A fall arrester needs the bolt on which its rope-pinching lever turns. The same bolt is the hinge of the front cover.

From under its head it passes through:
- the cover, 6 mm thick
- the lever, 14 mm wide
- the frame, 4 mm thick

All have 8 mm holes, and the cover's has a 0.15 mm chamfer under the bolt's head. The stack needs 0.6 mm of free play, so that lever and cover turn easily however tight the nut is. The nut is a round M5 one, 6 mm high, with its mouth relieved to 5.6 mm across and 1.1 mm deep. It is run on from behind to 2.5 N·m. Its crown is then punched into the bolt's tip, so something there has to receive it. The bolt must be held still meanwhile, but users must find nothing to turn at the front.

In the static test the lever pulls on it with 40 kN, and the two plates hold it. It lives outdoors in the rain. Quantity: 20,000 a year.

Mean shear settles the material. A 7.85 mm shank in the 8 mm holes has 48.4 mm², so it sees 40,000 / (2 x 48.4) = 413 MPa, and it bends as well. Stainless 420, hardened through to 44 HRC, bears about 810 MPa in shear by estimate. Pull tests have to confirm the bending.

One diameter runs from the head through both plates, 24.6 mm long. The nut seats on the end of this shank instead of squeezing the stack, which keeps the 0.6 mm of play.

The tip is M5, with a slot 1.2 mm wide and 1.6 mm deep. A blade in it holds the bolt while the nut is run on, and the nut's crown is then staked into its ends. The head is a plain shallow dome, 13 mm across and 2.4 mm high, with no drive.

The bolt is cold headed, thread rolled and its slot sawn while soft, then hardened and passivated. A 0.2 mm radius under the head eases the corner.

CAD program (CadQuery, mm):

```python
"""Lever bolt. One diameter runs through both plates; the nut seats on its end, and leaves lever and front plate free."""

import math

import cadquery as cq

REAR_T = 4
FRONT_T = 6  # its lug takes up to 20 kN from the lever bolt in the 15 kN static test, and bears 23
CORE_W = 14  # lever
END_PLAY = 0.6
AXLE_D = 8  # a larger one would weaken the front plate's lug
HEAD_D = 13
HEAD_RIM, HEAD_H, RIM_R = 0.8, 2.4, 0.4
ROOT_R = 0.2
FIT = 0.15  # comes off the shank, and leaves room for heading and for the anodising in the holes
LEAD_IN = 0.3
THREAD_D = 5
DRIVE_W, DRIVE_DEEP = 1.2, 1.6  # slot in the tip, for an ISO 2380 blade that holds the bolt against its nut
NUT_H = 6
HEAD_Z = REAR_T + CORE_W + FRONT_T + END_PLAY
TIP_Z = -HEAD_Z - NUT_H  # from under a bolt's head


def ring(radius, z):
    """Picks the circular edge of this radius about the axis, at height z."""
    return lambda e: (
        e.geomType() == "CIRCLE" and abs(e.radius() - radius) < 1e-3 and abs(e.Center().z - z) < 1e-3
    )


def stud(head_d, rim, high, steps, roots=()):
    """A shallow domed head on z = 0, and below it the steps (radius, z) down to the tip, rounded at the roots."""
    rise = high - rim
    dome_r = ((head_d / 2) ** 2 + rise**2) / (2 * rise)
    half_angle = math.asin(head_d / 2 / dome_r) / 2
    dome_mid = (dome_r * math.sin(half_angle), high - dome_r * (1 - math.cos(half_angle)))
    body = (
        cq.Workplane("XZ")
        .moveTo(0, high)
        .threePointArc(dome_mid, (head_d / 2, rim))
        .lineTo(head_d / 2, 0)
        .polyline([*steps, (0, steps[-1][1])], includeCurrent=True)
        .close()
        .revolve(360, (0, 0, 0), (0, 1, 0))
    )
    body = body.edges().filter(ring(head_d / 2, rim)).fillet(RIM_R)
    for root in roots:
        body = body.edges().filter(ring(*root)).fillet(ROOT_R)
    return body


def shank_end(diameter, z):
    """Steps (radius, z) from a fitted shank, over its lead-in, to the thread."""
    radius = (diameter - FIT) / 2
    return [(radius, z + LEAD_IN), (radius - LEAD_IN, z), (THREAD_D / 2, z)]


steps = [((AXLE_D - FIT) / 2, 0), *shank_end(AXLE_D, -HEAD_Z)]
inside_corners = [steps[0], steps[-1]]

tip = [(THREAD_D / 2, TIP_Z + LEAD_IN), (THREAD_D / 2 - LEAD_IN, TIP_Z)]
drive = cq.Workplane("XY", origin=(0, 0, TIP_Z)).box(HEAD_D, DRIVE_W, 2 * DRIVE_DEEP)

result = stud(HEAD_D, HEAD_RIM, HEAD_H, steps + tip, roots=inside_corners).cut(drive)
```
